- Lies between a turbo pump's rotor and the nut that presses it onto the shaft's taper.
- Datum: the flat top of the rotor's web, aluminium 7075, with a 12.3 mm hole in its middle.
- Shaft: an M12 x 1 thread that ends 16 mm above the web. Its run-out reaches 1.75 mm above the web.
- Nut: stainless steel 304, 18 mm across flats and 10.8 mm high. It must be fully engaged as it draws the rotor 0.6 mm along a 1:12 taper.
- Four threaded holes for a puller surround the shaft. Their inner edges lie on a diameter of 42 mm and must stay free.
- It turns with the rotor at 27,000 rpm. The running set is balanced after assembly.
- High vacuum, with baking at up to 120 °C.
- Needed: 120 a year.

The nut turns under load, and on bare aluminium it would score the rotor. A loose steel washer takes the rubbing and spreads the force. If the force widens at 45° through 4 mm of steel, it reaches the web over a 26 mm circle, about three times the area under the nut itself.

The thickness also suits the thread. It lifts the nut clear of the 1.75 mm run-out, and even before the pull, when the rotor sits 0.6 mm higher, 4 + 10.8 + 0.6 = 15.4 mm leaves the nut fully on the 16 mm of shaft.

At 34 mm across, the washer stays 4 mm inside the puller holes. A thread of class 6g may be as small as 11.8 mm, so the 12.2 mm bore lets it sit up to 0.2 mm off centre. With 25 g that is 5 g mm of unbalance, which the later balancing takes out.

It is turned from 304, which needs no coating in the vacuum, then deburred and cleaned. The nut is 304 too, and dry faces of this steel seize and tear when they rub under load. Before the nut goes on, the washer's upper face therefore gets a thin film of PFPE vacuum grease, kept off the thread and the web.

The model, in OpenSCAD:

```openscad
// Rotor washer.

$fn = 96;

outside = 34;
bore = 12.2;
length = 4;
eps = 0.01;

difference() {
    cylinder(d = outside, h = length);
    translate([0, 0, -eps])
        cylinder(d = bore, h = length + 2 * eps);
}
```
